In an elbow trainer a linear actuator turns a shaft through a pin that lies 55 mm from the shaft's axis, and two equal cheeks, one on each side of the actuator's eye, join pin and shaft. Each fits a 16 mm collar on the steel shaft, up against a 20 mm shoulder, and must be fixed there for good. The pin turns in a flanged bush, 10 mm outside, that reaches 4.5 mm into the cheek. A patient's spasm puts 49 N m on the pair, with 1,345 N at the pin. At both ends of the swing the cheeks' flanks stop against a 10 mm round bar, 40 mm from the axis. Nothing may reach further than 68 mm from the axis. We need 2,400 a year, for dry rooms.

A flat link does this, so I cut it by laser from 5 mm S355, which welds well to a steel shaft. The shape is a plain slot, 22 mm wide with round ends on the two centres. It reaches 66 mm from the axis, and its straight flanks give the stop bar a clean line to meet.

Each cheek takes half the torque. Even the full 24.5 N m on a 22 x 5 mm section gives only 61 MPa.

The shaft's hole is 16.2 mm, loose enough to slide over the collar. Just 2.9 mm of steel is left around it, so the weld all round has to carry the torque there. The bush's 10 mm seat keeps 6 mm of wall. It is reamed through both cheeks in line after welding, because the heat would pull two finished holes apart and make the pin bind.

The part in FreeCAD (millimetres):

```python
"""Crank cheek. X runs from the shaft to the pin."""

import FreeCAD as App
import Part
from FreeCAD import Vector

THICK = 5
COLLAR_D = 16
WELD_PLAY = 0.2
CHEEK_R = 11
PIN_BUSH_OD = 10
CRANK_R = 55  # it stays 41 degrees from dead centre
drilled = True

outline = Part.Wire([
    Part.LineSegment(Vector(0, -CHEEK_R, 0), Vector(CRANK_R, -CHEEK_R, 0)).toShape(),
    Part.Arc(Vector(CRANK_R, -CHEEK_R, 0), Vector(CRANK_R + CHEEK_R, 0, 0), Vector(CRANK_R, CHEEK_R, 0)).toShape(),
    Part.LineSegment(Vector(CRANK_R, CHEEK_R, 0), Vector(0, CHEEK_R, 0)).toShape(),
    Part.Arc(Vector(0, CHEEK_R, 0), Vector(-CHEEK_R, 0, 0), Vector(0, -CHEEK_R, 0)).toShape(),
])
cheek = Part.Face(outline).extrude(Vector(0, 0, THICK))
cheek = cheek.cut(Part.makeCylinder((COLLAR_D + WELD_PLAY) / 2, THICK))
if drilled:
    cheek = cheek.cut(Part.makeCylinder(PIN_BUSH_OD / 2, THICK, Vector(CRANK_R, 0, 0)))

result = cheek
Part.show(result)
```
